Front flap of a display's soft cover. It protects the screen and keys in transit and in rain, and folds up out of the way for work, through about 150°.

It closes onto the front edge of a padded band that surrounds the display. The band is 196 x 152 mm outside, with 11 mm corners and 3 mm thick. Measured from the band's front edge, the keys lie 1.3 mm below it and the glass deeper. The flap is sewn to the band along its upper edge, and a piping cord of 3 mm will be sewn round its front. Nothing may press the keys when a hand rests on the closed flap. It must be light enough not to tip the display when open. One to a product, 100 a year.

A flat cloth would sag onto the keys, so the flap is a shallow padded shell, shaped over a pad. Padded fabric is light, folds at its seam and needs no hinge.

It measures 196 x 152 mm with 11 mm corners, the same as the band, so the two edges meet all round and shed rain. The shell is 8 mm deep and 3 mm thick, which leaves 5 mm of room inside. Over the keys that makes 6.3 mm, less the 2 mm of a stiffening sheet.

The cloth alone wouldn't keep a resting hand off the keys. Padded fabric has a modulus of only some 5 MPa, and the keys' middle lies 18 mm from the front's lower edge. A strip of cloth as wide as a hand, 90 mm, held at its upper and lower edges, sinks there by the whole 6.3 mm under only 6.3 x 3 x 5 x (90 x 3³ / 12) x 146 / (18² x 128²) = 0.5 N. The cloth beside it and its stretch carry several times that, but can't be counted on for the 10 N of a resting hand. So a polypropylene sheet of 186 x 142 x 2 mm is sewn in behind the front, and drawn as one with it. At 1300 MPa such a strip of it sinks there under 10 N by 10 x 16² x 126² / (3 x 1300 x (90 x 2³ / 12) x 142) = 1.2 mm, of the 4.3 mm that it leaves over the keys. A hand on the front's middle sinks it there by 10 x 16 x (3 x 142² - 4 x 16²) / (48 x 1300 x (90 x 2³ / 12)) = 2.5 mm. The sheet adds about 50 g, which doesn't tip the display: as the flap opens, that 0.5 N lies at most 100 mm ahead of the display's pivots and turns it with 50 Nmm, while each pivot's knob, done up by hand to some 500 N, holds about 500 x 0.2 x 7 = 700 Nmm by friction.

The 3 mm wall also matches the band's, edge to edge, for sewing along the top. The front edge is rounded by 5 mm, so the padding turns the corner without a crease and the piping has a smooth line to follow.

The part in CadQuery (millimetres):

```python
"""Cover flap."""

import cadquery as cq

UNIT = (190, 146, 34)
CLOTH = 3


def cup(length, width, height, corner, edge, wall=0):
    """A padded shell that is open at z = 0, or with no wall the block that fills it."""
    part = (
        cq.Workplane("XY")
        .box(length, width, height, centered=(True, True, False))
        .edges("|Z")
        .fillet(corner)
        .faces(">Z")
        .edges()
        .fillet(edge)
    )
    if wall:
        part = part.faces("<Z").shell(-wall)
    return part


UNIT_CORNER = 8
COVER = (UNIT[0] + 2 * CLOTH, UNIT[1] + 2 * CLOTH)
COVER_FLAP = (*COVER, 8, UNIT_CORNER + CLOTH, 5)
STIFFENER, STIFFENER_CORNER = (186, 142, 2), 6  # a polypropylene sheet, sewn in behind the front; it keeps a resting hand off the keys

stiffener = (
    cq.Workplane("XY", origin=(0, 0, COVER_FLAP[2] - CLOTH - STIFFENER[2]))
    .box(*STIFFENER, centered=(True, True, False))
    .edges("|Z")
    .fillet(STIFFENER_CORNER)
)

flap = cup(*COVER_FLAP, CLOTH).union(stiffener)

result = flap
```
